Clothing and fingers must be kept out of the stop slots at an exoskeleton's hips and knees, on the side next to the patient's leg. Each slot is an arc through a flat link whose end is a disc of 120 mm: 9 mm wide, on a radius of 50.5 mm, up to 144 degrees long over its ends and differently placed at hip and knee, with a moving pin that stays 3 mm below the surface; six M6 button-head screws on a 44 mm circle already pass through the link from this side, and clamp it to the joint's drive, which gives up to 82 N m. There is little room beside the leg, sweat and disinfectant reach the part, and it is wanted at four joints on each of 100 machines a year.

Away from its screws nothing loads this part but a touch, and room is short, so it is a plain disc of 1.5 mm 5052-H32, laser cut and anodised against sweat and disinfectant.

The slot's outer edge lies at 50.5 + 4.5 = 55 mm. A disc of 118 mm laps it by 4 mm and stays 1 mm inside the link's own edge, so no rim stands out to catch cloth. Being round and closed, it covers the arc wherever it lies, and one part serves hips and knees on both sides.

It needs no fixings of its own: six holes of 6.6 mm let the link's M6 screws clamp it. Their heads then bear on the disc, which must keep up the grip that carries the drive's 82 N m. At 6 kN each, the screws carry 6 × 6000 × 0.15 × 0.022 = 119 N m by friction, and their 10.5 mm heads press on 52 mm² each with 115 MPa. 5052-H32 yields at about 190 MPa, so it holds; a plastic disc would creep and let the screws go slack. The pin ends below the surface, so the disc can lie flat, with no dish or spacer.

The part in build123d (millimetres):

```python
"""Slot cover."""

import math
from build123d import *

def sin(degrees):
    return math.sin(math.radians(degrees))


def cos(degrees):
    return math.cos(math.radians(degrees))


def tan(degrees):
    return math.tan(math.radians(degrees))


def circle_of(d, count, first=0):
    """Evenly spaced places on a bolt circle."""
    return [(d / 2 * cos(first + 360 * k / count), d / 2 * sin(first + 360 * k / count)) for k in range(count)]


CLEAR = {3: 3.4, 4: 4.5, 5: 5.5, 6: 6.6, 8: 9, 10: 11, 16: 16.2}
HUB_SCREWS = circle_of(44, 6, 30)
DISC_D = 120
SLOT_COVER_T = 1.5
Z = Vector(0, 0, 1)
UP = (Align.CENTER, Align.CENTER, Align.MIN)


def at_z(places, z):
    return [(x, y, z) for x, y in places]


def drill(places, way, d, depth, lead=0, point=False):
    """Holes that enter the part in hand at places and run along way; point leaves the drill's cone."""
    with Locations(*[Plane(origin=p, z_dir=way) for p in places]):
        Cylinder(d / 2, depth, align=UP, mode=Mode.SUBTRACT)
        if lead:
            Cone(d / 2 + lead, d / 2, lead, align=UP, mode=Mode.SUBTRACT)
        if point:
            with Locations((0, 0, depth)):
                Cone(d / 2, 0, d / 2 / tan(59), align=UP, mode=Mode.SUBTRACT)


with BuildPart() as cover:  # shuts the stop's slot on the patient's side of hip and knee
    Cylinder(DISC_D / 2 - 1, SLOT_COVER_T, align=UP)
    drill(at_z(HUB_SCREWS, 0), Z, CLEAR[6], SLOT_COVER_T)

result = cover.part
```
